The front part of the top cover on a serving robot's base houses two depth cameras and has to come off for service while the pillars stay up. In mm from the floor midway between the wheels (x left, y rear, z up), the pillars begin at y -69 and the rear part of the top meets this one at y -72. The cameras look 25° outward and 40° up through 78 × 22 × 1.5 windows centred at (±127, -221, 250).

Below is a steel deck at z 207 with M4 threads at (±176, -104) and (0, -172); a third camera stands at the front, 80 wide and up to about z 232. A service opening, 280 wide, starts at y -112, and its lid screws down at (±150, -98) at z 303. A shelf frame hangs at z 316. Soup gets spilled here. Make 3,000 a year.

Spills and service shape this cover. It ends at y -72, just ahead of the pillars, so with shelf and lid off, three screws free it. Round the service opening a kerb rises to z 300, 4 mm over the top face, and ahead of about y -154 the surface falls toward the front at 15°, so liquid runs away from the opening.

I mould it in black ABS, 3 mm thick, which hides the dark windows. Each camera gets a recess whose floor is the window's seat, tilted with the view. The 70 mm wide openings behind the windows are cut along the mould's pull, so they need no slide.

The screws sit at the bottom of hollow wells that reach down to the deck at z 207, so the load goes into steel and not into the skin. Their mouths are 15.3 to 15.5 mm wide, and the one at y -172 lies where the liquid runs; left open, each well would hold some 11 ml of soup over its screw. So I close each with a tapered plug of silicone rubber, 16 mm wide at the top, 14 at the foot and 20 long. Pressed in until 3 mm stand out, it is about 0.3 mm wider than the mouth and seals there, and those 3 mm give a grip to pull it out for service. Two bosses at z 303 take the lid's screws, with a rest between them. The front skirt is notched 90 wide to clear the third camera.

CAD program (CadQuery, mm):

```python
"""Fascia."""

import math
import cadquery as cq

WALL = 3  # of the large mouldings
GAP = 0.4  # between neighbouring covers
DRAFT = math.tan(math.radians(1))
WELL_WALL = 2.5
BOSS_D, PILOT_D = 6.4, 2.3  # for 2.9 thread-forming screws
STEP_HOLE = 6.3
STEP_WELL_D = 16
BASE_HALF_W, BASE_HALF_L = 255, 272
BASE_FRONT_CORNER = (52, 70, 190)  # centre and radius
BASE_REAR_CORNER = (95, 115, 150)
TOP_Z = 296
TOP_SEAM_Y = -72
BAND_DIP_Z = 228
TOP_LEVELS = [(219, 3.8, 0), (276, 4.8, 14), (290, 22, 30), (TOP_Z, 85, 0)]
TOP_SLOPE = [(-330, 100, 0), (330, 100, 0), (330, 330, 0), (-30, 330, 0), (-257, 268, 24), (-330, 200, 0)]  # the top falls to the front and rolls over between the scoops
SLIT_Z1 = 216
SCOOP_AT, SCOOP_TURN, SCOOP_TILT = (127, -221, 250), 25, 40  # middle of a camera window; it looks outward and up
SCOOP_WINDOW = (78, 22, 10)
FASCIA_WELLS = [(-176, -104), (0, -172), (176, -104)]  # a tapered silicone plug, 16 to 14 wide and 20 long, closes each
CAMERA = (80, 20, 20)
DECK_Z = 207
SERVICE_AT, SERVICE, SERVICE_HOLES = (0, 56), (280, 336, 14), (300, 308)  # opening under the lowest shelf, over the battery, its plug, all boards and fuses
KERB_Z, SERVICE_LID_Z, SERVICE_LAP = 300, 303, 20  # a kerb keeps spills out of it; air leaves under the lid's skirt
SIDES = (-1, 1)
UP = (0, 0, 1)
DOWN = (0, 0, -1)
FAR = 2000


def oblong(w, h, r, x=0, y=0):
    return [(x - w / 2, y - h / 2, r), (x + w / 2, y - h / 2, r), (x + w / 2, y + h / 2, r), (x - w / 2, y + h / 2, r)]


def outline(corners, inset=0):
    """The wire through counter-clockwise corners, with its edges moved in by inset (one number, or one an edge)."""
    n, edges, ends = len(corners), [], []
    insets = inset if isinstance(inset, tuple) else (inset,) * n
    points = [cq.Vector(c[0], c[1], 0) for c in corners]
    for k, p in enumerate(points):
        a, b = (p - points[k - 1]).normalized(), (points[(k + 1) % n] - p).normalized()
        turn = math.atan2(a.cross(b).z, a.dot(b))
        p = p + (b * insets[k - 1] - a * insets[k]) * (1 / math.sin(turn))
        r = corners[k][2] and max(corners[k][2] - math.copysign(1, turn) * min(insets[k - 1], insets[k], key=abs), 0.3 * corners[k][2])
        reach = r * math.tan(abs(turn) / 2)
        ends.append((p - a * reach, p + (b - a).normalized() * (r / math.cos(turn / 2) - r), p + b * reach))
    for k, (start, mid, end) in enumerate(ends):
        if corners[k][2]:
            edges.append(cq.Edge.makeThreePointArc(start, mid, end))
        edges.append(cq.Edge.makeLine(end, ends[(k + 1) % n][0]))
    return cq.Wire.assembleEdges(edges)


def base_plan(inset=0):
    """The base's oval of ten tangent arcs."""
    edges = []
    for way, (cx, cy, r) in ((-1, BASE_FRONT_CORNER), (1, BASE_REAR_CORNER)):
        a, b, r, centre = BASE_HALF_W - inset, BASE_HALF_L - inset, r - inset, cq.Vector(cx, cy, 0)
        side_r = (cy**2 + (a - cx) ** 2 - r**2) / (2 * (a - cx - r))
        end_r = (cx**2 + (b - cy) ** 2 - r**2) / (2 * (b - cy - r))
        side, end = cq.Vector(a - side_r, 0, 0), cq.Vector(0, b - end_r, 0)
        u, v = (centre - side).normalized(), (centre - end).normalized()
        half = [cq.Vector(a, 0, 0), side + (u + cq.Vector(1, 0, 0)).normalized() * side_r, centre + u * r, centre + (u + v).normalized() * r, centre + v * r]
        points = [p * way for p in (*half, cq.Vector(0, b, 0), *(cq.Vector(-p.x, p.y, 0) for p in half[::-1]))]
        edges += [cq.Edge.makeThreePointArc(*points[k : k + 3]) for k in range(0, 10, 2)]
    return cq.Wire.assembleEdges(edges)


def walled(levels, t, past=1):
    """The levels of the room inside a wall t; it runs on past the open end."""
    way, many = math.copysign(1, levels[-1][0] - levels[0][0]), max(len(i) if isinstance(i, tuple) else 1 for _, i, _ in levels)
    rows = [(z * way, i if isinstance(i, tuple) else (i,) * many, r) for z, i, r in levels]
    slopes = [[(q - p) / (b[0] - a[0]) for p, q in zip(a[1], b[1])] for a, b in zip(rows, rows[1:])]
    out = []
    for k, (z, insets, r) in enumerate(rows):
        near = slopes[max(k - 1, 0) : k + 1]
        a, b = (math.atan(sum(s) / many) for s in (near[0], near[-1]))
        shift = -past if k == 0 else -t if k == len(slopes) else -t * math.sin((a + b) / 2) / math.cos((b - a) / 2)
        moved = tuple(max(i + s[e] * shift + t * math.hypot(1, s[e]) for s in near) for e, i in enumerate(insets))
        out.append(((z + shift) * way, moved if many > 1 else moved[0], r and max(r - t, 0.8)))
    return out


def body(plan, levels, t=0, on=cq.Plane.XY()):
    """A drafted solid through levels, from its open to its closed end; with t, the room inside that wall."""
    levels = walled(levels, t) if t else levels
    wires = [(plan(i) if callable(plan) else outline(plan, i)).moved(cq.Location(cq.Vector(0, 0, z))) for z, i, _ in levels]
    solid = cq.Workplane(obj=cq.Solid.makeLoft(wires, True).clean())
    for z, _, r in levels:
        if r:
            solid = solid.edges().filter(lambda e: all(abs(e.positionAt(u).z - z) < 1e-3 for u in (0, 0.5, 1))).fillet(r)
    return cq.Workplane(obj=solid.val().moved(cq.Location(on)))


def facing(at, turn, tilt, side=1):
    """A plane that looks to the front, turned outward and tilted up."""
    a, b = math.radians(side * turn), math.radians(tilt)
    return cq.Plane(
        origin=(side * at[0], at[1], at[2]),
        xDir=(math.cos(a), math.sin(a), 0),
        normal=(math.sin(a) * math.cos(b), -math.cos(a) * math.cos(b), math.sin(b)),
    )


def rod(at, way, d, length, taper=0):
    """A pin from at along way; taper is its draft in degrees."""
    at, way = cq.Vector(*at), cq.Vector(*way)
    if taper:
        return cq.Solid.makeCone(d / 2, d / 2 + length * taper * DRAFT, length, at, way)
    return cq.Solid.makeCylinder(d / 2, length, at, way)


SCOOPS = [facing(SCOOP_AT, SCOOP_TURN, SCOOP_TILT, s) for s in SIDES]


def top_skin(t=0):
    w, h, r = SCOOP_WINDOW
    slope = outline(TOP_SLOPE, t).moved(cq.Location(cq.Plane.YZ(origin=(-300, 0, 0))))
    skin = body(base_plan, TOP_LEVELS, t).intersect(cq.Workplane("YZ").add(slope).toPending().extrude(600))
    for scoop in SCOOPS:
        skin = skin.cut(body(oblong(w + 6, h + 4, r), [(30, (-8, -32, -40, -32), 0), (0, 0, 0)], -t, scoop))
    return skin


fascia = top_skin()

# kerb, screw bosses and rest of the service lid
fascia = fascia.union(body(oblong(*SERVICE, *SERVICE_AT), [(TOP_Z - 8, -2.4, 0), (KERB_Z, -2.2, 0)]))
for s in SIDES:
    tip = (SERVICE_AT[0] + s * SERVICE_HOLES[0] / 2, SERVICE_AT[1] - SERVICE_HOLES[1] / 2, SERVICE_LID_Z)
    fascia = fascia.union(rod(tip, DOWN, BOSS_D, 14, 1)).cut(rod(tip, DOWN, PILOT_D, 10, -0.5))
lid_rest = (0, SERVICE_AT[1] - (SERVICE[1] + SERVICE_LAP) / 2, SERVICE_LID_Z)
fascia = fascia.union(rod(lid_rest, DOWN, 5.6, 12, 1))

fascia = fascia.cut(top_skin(WALL))

# the cameras' openings, drawn along the mould's pull
w, h, _ = SCOOP_WINDOW
window = oblong(w - 8, (h - 6) * math.sin(math.radians(SCOOP_TILT)), 4)
for p in SCOOPS:
    fascia = fascia.cut(body(window, [(-12, 0.6, 0), (8, -0.4, 0)], on=cq.Plane(p.origin, p.xDir, UP)))

# in the front skirt: room for the third camera
fascia = fascia.cut(body(oblong(CAMERA[0] + 10, 30, 0, y=-BASE_HALF_L), [(SLIT_Z1, -0.5, 0), (BAND_DIP_Z, 0, 0)]))

# sunk screw seats
under = top_skin(1).union(cq.Workplane("XY", origin=(0, 0, TOP_LEVELS[0][0] + 5)).rect(2 * FAR, 2 * FAR).extrude(-FAR))
for x, y in FASCIA_WELLS:
    fascia = (
        fascia.union(cq.Workplane(obj=rod((x, y, DECK_Z), UP, STEP_WELL_D, 95, 1.5)).intersect(under))
        .cut(rod((x, y, DECK_Z + WELL_WALL), UP, STEP_WELL_D - 2 * WELL_WALL, 95, 1.5))
        .cut(rod((x, y, DECK_Z - 1), UP, STEP_HOLE, 5))
    )

fascia = fascia.cut(body(oblong(*SERVICE, *SERVICE_AT), [(TOP_Z - 10, 0, 0), (KERB_Z + 1, -0.25, 0)]))

# the room behind the fascia; its edge leans for draft
seam = cq.Plane(origin=(0, TOP_SEAM_Y - GAP / 2, TOP_Z), xDir=(1, 0, 0), normal=(0, 1, -DRAFT))
fascia = fascia.cut(cq.Workplane(seam).rect(2 * FAR, 2 * FAR).extrude(FAR))

result = fascia
```
